A 1.9 kg biped stands and steps on two of these, 4,000 a year, on hard classroom floors. Measure from the point under the ankle servo that is midway along its case and midway between the arms of the ankle's fork. The ankle axis runs fore and aft, 10.5 mm inboard of that point. The servo's holder rests on the foot from 12.6 mm ahead to about 20 mm behind, and takes M3 screws 24.75 mm to either side, at 3.5 and 13.5 mm behind. The other foot's matching point is 90 mm away. In a step the body's weight wanders about 20 mm fore and aft and 6 mm sideways from the ankle. In a stumble all 19 N can land on the toe's edge. Nothing may stand out below.

The foot needs a flat sole, a wide enough base and room beside its twin. A plate 63 mm wide and 108 long gives all three. It reaches 66 mm ahead and 42 behind, twice the weight's travel at the heel. Its inner edge is 21 mm from the ankle axis, and the two feet stay 27 mm apart.

It is cut by laser from 2 mm aluminium 5052-H32. The four screw holes are then drilled and countersunk from below to 6.5 mm, which sinks an M3 head 0.1 mm under the sole. The corners have an 8 mm radius.

Four 15 mm holes in the toe remove about 4 g. The row nearer the ankle leaves 63 - 30 = 33 mm of metal, 41.5 mm from the toe's edge. The whole weight there gives 19 × 41.5 / (33 × 2² / 6) = 36 N/mm², well below the yield of about 190.

The part in FreeCAD (millimetres):

```python
"""Foot plate. Sole on z = 0, toe toward -y."""

import FreeCAD as App
import Part
from FreeCAD import Vector

T = 2
BOLT_HOLE = 3.2
EAR_PITCH = (49.5, 10)
WING_HOLES = (-13.5, -3.5)
FOOT_W = 63
FOOT_TOE = 66
FOOT_HEEL = 42
FOOT_R = 8
TOE_HOLE = 15
TOE_PITCH = 25
TOE_EDGE = 16.5
SINK_D = 6.5  # takes the ISO 7046 M3 head 0.1 below the sole


def grid(across, along):
    return [(x * across / 2, y * along / 2) for x in (-1, 1) for y in (-1, 1)]


FOOT_SCREWS = [(side * EAR_PITCH[0] / 2, -y) for side in (-1, 1) for y in WING_HOLES]  # in the holder's wings, beside the servo
TOE_HOLES = [(x, y - FOOT_TOE + TOE_EDGE + TOE_PITCH / 2) for x, y in grid(TOE_PITCH, TOE_PITCH)]

foot = Part.makeBox(FOOT_W, FOOT_TOE + FOOT_HEEL, T, Vector(-FOOT_W / 2, -FOOT_TOE, 0))
corners = [e for e in foot.Edges if abs(e.CenterOfMass.z - T / 2) < 1e-6]
foot = foot.makeFillet(FOOT_R, corners)

for x, y in TOE_HOLES:
    foot = foot.cut(Part.makeCylinder(TOE_HOLE / 2, T, Vector(x, y, 0)))

sink_depth = (SINK_D - BOLT_HOLE) / 2  # 90 degree countersink
for x, y in FOOT_SCREWS:
    foot = foot.cut(Part.makeCylinder(BOLT_HOLE / 2, T, Vector(x, y, 0)))
    foot = foot.cut(Part.makeCone(SINK_D / 2, BOLT_HOLE / 2, sink_depth, Vector(x, y, 0)))  # keeps the sole flat

result = foot
Part.show(result)
```
